A driver sets a spreader's rate with this lever, which must also act as its own latch spring. Heights are from the pivot, offsets from the hopper's side plate. The lever is bolted to the outer face of a turning arm, 37 mm off the plate, by two M6 bolts 40 and 85 mm from the pivot on a line leaning 12° forward.

Between 269 and 289 mm up, depending on its swing, it passes through a slot that lies 15 to 26.6 mm off the plate. A 5 mm round rib, 50 mm long, is attached to the lever's outer face there, 18 mm ahead of the pivot. It engages notches whose floors are 30.6 mm off the plate and which are 4 mm deep. Pressing the grip toward the plate frees the rib; released, it must spring back.

The hand should need no more than 150 N. Gloves, salt and frost are normal. Production is 200 a year.

One strip of 5 mm S355, 32 mm wide, serves as handle and spring. Laser and press brake make it, and zinc plating protects it.

Two opposite bends of 9°, at 104 and 207 mm, bring the outer face from 42 to 25.6 mm off the plate, so the 5 mm rib reaches the notch floor. The lower bend lies above both bolts, which leaves a flat seat on the arm. The part between 207 and 310 mm is flat for the rib. Above it the grip leans out by 24° and gives gloved fingers room. In side view the strip also has a dog-leg to the rear.

The brake leaves the lower bend 1.2° open, so that the rib is pressed into its notch. Freeing it takes an estimated 105 N at the grip. Some 255 mm below, beside the upper bolt hole, this gives 26.8 N m / 106 mm³ = 253 MPa. Mild steel with 235 MPa yield would stay bent; S355 springs back.

The model, in CadQuery:

```python
"""Lever, drawn with its rib in a notch. From the pivot's axis x runs forward and y up; z runs outward from the arm's outer face, 37 mm off the side plate."""

from math import cos, radians, sin
import cadquery as cq


def way(angle):
    return cq.Vector(cos(radians(angle)), sin(radians(angle)), 0)


PLATE = 5
M6 = 6.6
BASE_ANGLE = 78
BASE_HOLES = (40, 85)
LEVER_WIDTH, RIB_Y = 32, 18
LEVER_LINE = (way(BASE_ANGLE) * 24, way(BASE_ANGLE) * 108, (-32, 182), (RIB_Y, 236), (RIB_Y, 360))
LEVER_CURVE, LEVER_RADIUS = 42, 8
CRANK_FROM = 104  # the lower bend lies above both bolts
CRANK_TO, CRANK, GRIP_FROM, GRIP = 207, 9, 310, 24


def strip(points, width, radius, t=PLATE):
    """Flat strip about its middle line, with curved bends."""
    points = [cq.Vector(p) for p in points]
    normals = [cq.Vector(0, 0, 1).cross((b - a).normalized()) for a, b in zip(points, points[1:])]
    left, right, bends = [], [], []
    for p, n1, n2 in zip(points, normals[:1] + normals, normals + normals[-1:]):
        mitre = (n1 + n2) * (width / 2 / (1 + n1.dot(n2)))
        left.append(p + mitre)
        right.append(p - mitre)
        side = width / 2 if n1.cross(n2).z > 0 else -width / 2
        bends += [(p + mitre, radius - side), (p - mitre, radius + side)]

    body = cq.Workplane("XY").polyline(left + right[::-1]).close().extrude(t)
    for corner, r in bends[2:-2]:
        middle = (corner.x, corner.y, t / 2)
        body = body.edges("|Z").edges(cq.NearestToPointSelector(middle)).fillet(r)
    return body


LEVER_HOLES = [way(BASE_ANGLE) * r for r in BASE_HOLES]


def fold(flat, y, angle, radius=LEVER_RADIUS, t=PLATE):
    """Bends what lies beyond y up or down."""
    if angle > 0:
        hinge = cq.Vector(0, y, t + radius), cq.Vector(1, y, t + radius)
    else:
        hinge = cq.Vector(0, y, -radius), cq.Vector(-1, y, -radius)
    half = cq.Workplane("ZX", origin=(0, y, 0)).rect(1000, 1000).extrude(1000)
    near = flat.cut(half)
    beyond = flat.intersect(half).rotate(*hinge, abs(angle))
    bend = cq.Solid.revolve(near.faces(">Y").val(), float(abs(angle)), *hinge)
    return near.union(cq.Workplane(obj=bend)).union(beyond)


blank = (
    strip(LEVER_LINE, LEVER_WIDTH, LEVER_CURVE)
    .edges("|Z").edges(">Y").fillet(8)
    .cut(cq.Workplane("XY").pushPoints(LEVER_HOLES).circle(M6 / 2).extrude(PLATE))
)

result = fold(fold(fold(blank, GRIP_FROM, GRIP), CRANK_TO, CRANK), CRANK_FROM, -CRANK)
```
